This part fixes the root of a spraying drone's rotor arm to the body. We need 1,600 a year, four per aircraft.

The datum is the arm tube's axis, with x outward and z up. The tube is 34.925 mm outside with a 1.5 mm wall, and has a 3.3 mm hole in its top at x = -25. The body's lower plate has its top face at z = -41, and the upper plate has its underside at z = 22.5. Both have 3.2 mm holes at x = ±25, y = ±21.5; the upper plate has one more at x = -25, y = 0. A rubber seal with a 45 mm flange bears on your outer end, at x = 28.5.

The rotor pulls up with 147 N, 539 mm outboard of x = 0. The tube is pushed in from outside before the upper plate goes on, must not turn, and must come out again for repair. Expect damp and some spray.

The moment is 147 N x 0.539 m = 79 N m. I carry it on two rings, 7 mm thick and 50 mm apart, so the outer one takes about 79 / 0.05 + 74 = 1,660 N. That is 6.8 MPa on the tube. Webs of 1.6 mm join the rings and lead the moment into both plates; everything between them is milled away with 8 mm corners.

The block is 6061-T6, 57 x 50.8 x 63.5 mm, and fills the space between the plates. An arch below the bore leaves 4 mm of metal under the tube.

The 35.0 mm bore is slit 1.6 mm wide on one side. Two long M3 screws through the upper plate cross the slit and close it, so they clamp tube and plate together. The other plate holes meet M3 threads. One more thread, over the bore, takes a screw that enters the tube's hole and stops it turning. The outer mouth has a 0.5 mm chamfer to lead the tube in.

CAD program (CadQuery, mm):

```python
"""Arm clamp. Two rings and the webs that lead the arm's moment into both plates; the long screws draw the slit shut"""

import cadquery as cq

BOTH = (1, -1)
PITCH = {3: 0.5, 4: 0.7, 5: 0.8, 6: 1, 10: 1.5}  # ISO metric coarse threads
ARM_Z = 490
ARM_BORE = 35
FLOOR_Z = 449
CLAMP_RING_XS = (-25, 25)
CLAMP_T = 7
CLAMP_WEB = 1.6
CLAMP_CORNER = 8
CLAMP_HALF, CLAMP_TOP, CLAMP_SCREW_Y, CLAMP_ARCH = 25.4, 22.5, 21.5, (17.5, -21.5, 10)  # arch: half width, crown, radius
CLAMP_FOOT = FLOOR_Z - ARM_Z
CLAMP_LENGTH = 2 * CLAMP_RING_XS[1] + CLAMP_T
CLAMP_SCREWS = [(x, s * CLAMP_SCREW_Y) for s in BOTH for x in CLAMP_RING_XS]  # the first two cross the slit
CLAMP_HOLES = [  # points, z, way along z, d, depth, thread: its depth, if tapped
    (CLAMP_SCREWS, CLAMP_FOOT, 1, 3, 11, 9),
    (CLAMP_SCREWS[2:], CLAMP_TOP, -1, 3, 11, 9),
    (CLAMP_SCREWS[:2], CLAMP_TOP, -1, 3.4, CLAMP_TOP - 0.7, 0),
    (CLAMP_SCREWS[:2], -0.8, -1, 3, 13, 11),
    ([(CLAMP_RING_XS[0], 0)], CLAMP_TOP, -1, 3, 9, 7),
]
COLLAR_SLIT = 1.6


def drill(way, d, depth, thread):
    """A drilled hole with its point; a tapped one is widened to its major diameter."""
    core = (d - PITCH[d] if thread else d) / 2
    tapped = [(d / 2, thread), (core, thread)] if thread else []
    section = [(0, 0), (d / 2, 0), *tapped, (core, depth), (0, depth + 0.6 * core)]
    return (
        cq.Workplane("XZ")
        .polyline([(r, way * z) for r, z in section])
        .close()
        .revolve(360, (0, 0, 0), (0, 1, 0))
    )


foot, crown, radius = CLAMP_ARCH
base = cq.Workplane("XY", origin=(0, 0, CLAMP_FOOT))
upright = (True, True, False)

arch = (
    base.box(CLAMP_LENGTH, 2 * foot, crown - CLAMP_FOOT, centered=upright)
    .edges("|X and >Z")
    .fillet(radius)
)
bore = cq.Workplane("YZ", origin=(-CLAMP_LENGTH / 2, 0, 0)).circle(ARM_BORE / 2).extrude(CLAMP_LENGTH)
pocket = (
    base.box(
        CLAMP_LENGTH - 2 * CLAMP_T,
        2 * (CLAMP_HALF - CLAMP_WEB),
        CLAMP_TOP - CLAMP_FOOT,
        centered=upright,
    )
    .edges("|Z")
    .fillet(CLAMP_CORNER)
)
slit = cq.Workplane("XY").box(CLAMP_LENGTH, CLAMP_HALF, COLLAR_SLIT, centered=(True, False, True))

part = (
    base.box(CLAMP_LENGTH, 2 * CLAMP_HALF, CLAMP_TOP - CLAMP_FOOT, centered=upright)
    .cut(arch)
    .cut(bore)
    .faces(">X")
    .edges(cq.selectors.RadiusNthSelector(-1))
    .chamfer(0.5)
    .cut(pocket)
    .cut(slit)
)
for points, z, way, d, depth, thread in CLAMP_HOLES:
    for x, y in points:
        part = part.cut(drill(way, d, depth, thread).translate((x, y, z)))

result = part
```
